The last pinion of a hobby servo drives the output wheel and gets its torque, 0.33 N m at stall and 0.11 N m in steady work, from a wheel pressed onto one end. With that end down and at z = 0, the pressed wheel lies from z = 0.05 to 2.05 mm, with a toothed hole 5.38 mm across its tooth spaces and 4.7 mm inside them. The output wheel lies from z = 2.65 to 6.45 mm on an axis 11.0 mm away, has 42 teeth of module 0.4, 20°, shifted -0.5, and must turn about 3.2 times slower; a bearing liner of 3.025 mm outside diameter is pressed through the centre, the next gear's face is at z = 6.5, all runs in grease, and the yearly number is 100,000.

With 11.0 mm centres and 42 teeth opposite, the pinion has 13 teeth of module 0.4. Shifting it +0.5 matches the wheel and keeps so small a tooth count free of undercut.

The tooth force is 0.33 N m / 2.6 mm = 127 N and the flanks see 1,350 to 1,400 MPa, so the steel is 16MnCr5, turned, hobbed and case hardened. Stub and bore are ground afterwards, since hardening moves them and both are press fits.

The teeth run the full 6.3 mm. Over the lowest 2.05 mm they are trimmed to 5.4 mm, which makes the stub that drives the pressed wheel. The full teeth above form a 0.5 mm shoulder that the wheel seats against, and the stub stands 0.05 mm proud of the wheel.

The 3.0 mm bore grips the liner by 0.025 mm and leaves 0.8 mm of steel under the tooth roots. Both mouths are chamfered 0.3 mm.

CAD program (CadQuery, mm):

```python
"""Third pinion."""

from math import acos, cos, pi, radians, sin, tan
import cadquery as cq


class Gear:
    def __init__(self, module, teeth, shift):
        self.module = module
        self.teeth = teeth
        self.shift = shift


LEAD_IN = 0.3
PRESSURE_ANGLE = 20
PINION_3 = Gear(0.4, 13, 0.5)
BACKLASH = 0.02  # off each tooth; the servo's plastic case holds the shafts' centres to 0.03


def tip_d(gear):
    return gear.module * (gear.teeth + 2 + 2 * gear.shift)


def root_d(gear):
    return gear.module * (gear.teeth - 2.5 + 2 * gear.shift)


WHEEL_3_T = 2.0
PINION_3_L = 6.3
STUB_3_D = 5.4
STUB_PROUD = 0.05
LINER_SEAT = 3.0


def polar(r, angle):
    return r * cos(angle), r * sin(angle)


def half_tooth(gear, r):
    """Half the angle that an involute tooth fills at radius r."""
    pressure = radians(PRESSURE_ANGLE)
    pitch_r = gear.module * gear.teeth / 2
    thickness = gear.module * (pi / 2 + 2 * gear.shift * tan(pressure)) - BACKLASH
    roll = acos(min(1, pitch_r * cos(pressure) / r))
    return thickness / (2 * pitch_r) + tan(pressure) - pressure - tan(roll) + roll


def toothed(gear):
    """Outline of a spur gear with one tooth on +X."""
    tip, root = tip_d(gear) / 2, root_d(gear) / 2
    radii = [root + (tip - root) * k / 4 for k in range(5)]
    step = 2 * pi / gear.teeth
    outline = cq.Workplane("XY").moveTo(*polar(root, -half_tooth(gear, root)))
    for n in range(gear.teeth):
        middle = n * step
        rising = [polar(r, middle - half_tooth(gear, r)) for r in radii]
        falling = [polar(r, middle + half_tooth(gear, r)) for r in reversed(radii)]
        outline = (
            outline.spline(rising[1:], includeCurrent=True)
            .threePointArc(polar(tip, middle), falling[0])
            .spline(falling[1:], includeCurrent=True)
            .threePointArc(
                polar(root, middle + step / 2),
                polar(root, middle + step - half_tooth(gear, root)),
            )
        )
    return outline.close()


gear = PINION_3
length = PINION_3_L
stub_d = STUB_3_D
wheel_t = WHEEL_3_T
bore = LINER_SEAT

stub_r, stub_l = stub_d / 2, wheel_t + STUB_PROUD

around_stub = (
    cq.Workplane("XZ")
    .polyline([
        (stub_r - LEAD_IN, 0),
        (stub_d, 0),
        (stub_d, stub_l),
        (stub_r, stub_l),
        (stub_r, LEAD_IN),
    ])
    .close()
    .revolve(360, (0, 0), (0, 1))
)

# The bore, with a lead-in at each end
liner_seat = (
    cq.Workplane("XZ")
    .polyline([
        (0, 0),
        (bore / 2 + LEAD_IN, 0),
        (bore / 2, LEAD_IN),
        (bore / 2, length - LEAD_IN),
        (bore / 2 + LEAD_IN, length),
        (0, length),
    ])
    .close()
    .revolve(360, (0, 0), (0, 1))
)

result = toothed(gear).extrude(length).cut(around_stub).cut(liner_seat)
```
